We need the target that trips a rail carriage's limit switch, one at each end of the travel: 600 a year.

The switch is inductive, 18 mm in diameter, with a range of 8 mm on steel. It rides on the carriage, and its face passes 24 mm in front of the beam's steel web, to which the target is fixed for good. The switch must trip 15 mm before the carriage touches its buffer. The buffer then gives way by up to 50 mm, and the switch must stay tripped all that time, or the drive could start again against the buffer. Nothing touches the target. Expect welding dust and some grease.

The switch sees steel best, and the web is steel, so a plain block of S235 welded to it does the job.

It stands 20 mm high. That leaves 4 mm to the switch's face, half its range, while the bare web at 24 mm stays well out of range.

Length comes from the overrun: 15 mm before the buffer and 50 mm into it make 65 mm. At 75 mm, 10 mm of steel is still ahead of the switch's centre when the buffer is fully pressed. The width of 30 mm covers the 18 mm face with 6 mm to spare on each side, which allows for welding by a scribed line.

The block is sawn from 30 × 20 mm flat bar. It has no slots or screws, so nobody can shift the trip point later.

CAD program (OpenSCAD, mm):

```openscad
// Limit cam.

$fn = 96;

PAD = 20;
CAM = [75, 30];

translate([0, -CAM[1] / 2, 0])
    cube([CAM[0], CAM[1], PAD]);
```
